A lead screw bends a robot hand's thumb, and this part carries its force to two links. It slides 10 mm in a 9.0 mm bore. Heights run from the bore's lower end, with the thumb open.

The screw is 4 mm thick; its collar ends at 3 mm and its tip at 21.3 mm. The screw's bronze nut has a body 7 mm long, then a shoulder, then a nose with an M7 × 0.5 thread, 3 mm long, which points up. The links hang on a 3 mm cross pin at 24 mm, which goes right through and out of slots in the bore's wall, where it also stops the turning. At the end of travel the bore goes on for 3.4 mm beyond the pin's axis.

The links press the part toward the nut with 480 N, at worst 600 N. Grease, −20 °C, 150 a year.

Length is the whole problem. The nut's body must clear the collar, so its shoulder can't lie below 10 mm; I put it at 10.6. That sets the cross hole 13.4 mm from the rod's lower end.

The screw's tip reaches 10.7 mm into the rod, so I bore it 11.3 mm deep. This leaves 0.6 mm over the tip, and another 0.6 mm of metal before the pin's hole. Above the pin the rod runs on for 2.8 mm, 0.6 mm short of the bore's end.

The weakest ring is the lower end face, which presses on the nut's shoulder. Its chamfer leaves it 8.3 mm outside, round the 7 mm thread: 15.6 mm², or 38 MPa at 600 N. The 0.6 mm of metal under the pin's middle is too thin to count on, so the pin bears on the walls beside the 6.5 mm hollow. They are 1.2 mm thick, and the hole's lead-in leaves 0.9 mm of one; with half the force, that one takes 300 / (3 × 0.9) = 111 MPa. Aluminium 7075 is ample and light.

It is turned, with one cross hole reamed for a press fit. Hard anodising lets it slide in the bore and takes up part of the 0.1 mm between them.

The part in CadQuery (millimetres):

```python
"""Thumb push rod. z = 0 is its lower end, on the nut's shoulder: 10.6 mm above the bore's lower end with the thumb open."""

import cadquery as cq

BIG_PIN = 3
TIGHT = 0.01
LEAD_IN = 0.3
PITCH = {1.6: 0.35, 2: 0.4, 3: 0.5, 7: 0.5, 10: 0.75}
NOSE_D = 7
NOSE_L = 3
ROD_D = 8.9
ROD_HOLLOW = 11.3
THUMB_ROD_PIN = 13.4
THUMB_ROD_OVER = 2.8


def seat(body, plane, d, depth, lead=LEAD_IN):
    """A reamed bore with a lead-in."""
    return body.copyWorkplane(plane).cskHole(d, d + 2 * lead, 90, depth)


pin_at = THUMB_ROD_PIN
over = THUMB_ROD_OVER
pin = BIG_PIN

rod = (
    cq.Workplane("XY")
    .circle(ROD_D / 2)
    .extrude(pin_at + over)
    .faces("<Z or >Z")
    .edges()
    .chamfer(LEAD_IN)
    .faces("<Z")
    .workplane(origin=(0, 0, 0))
    .cboreHole(NOSE_D - PITCH[NOSE_D], NOSE_D, NOSE_L + 1, ROD_HOLLOW)  # room for the screw's end
)
rod = seat(rod, cq.Workplane("YZ", origin=(ROD_D / 2, 0, pin_at)), pin - TIGHT, ROD_D)

result = rod
```
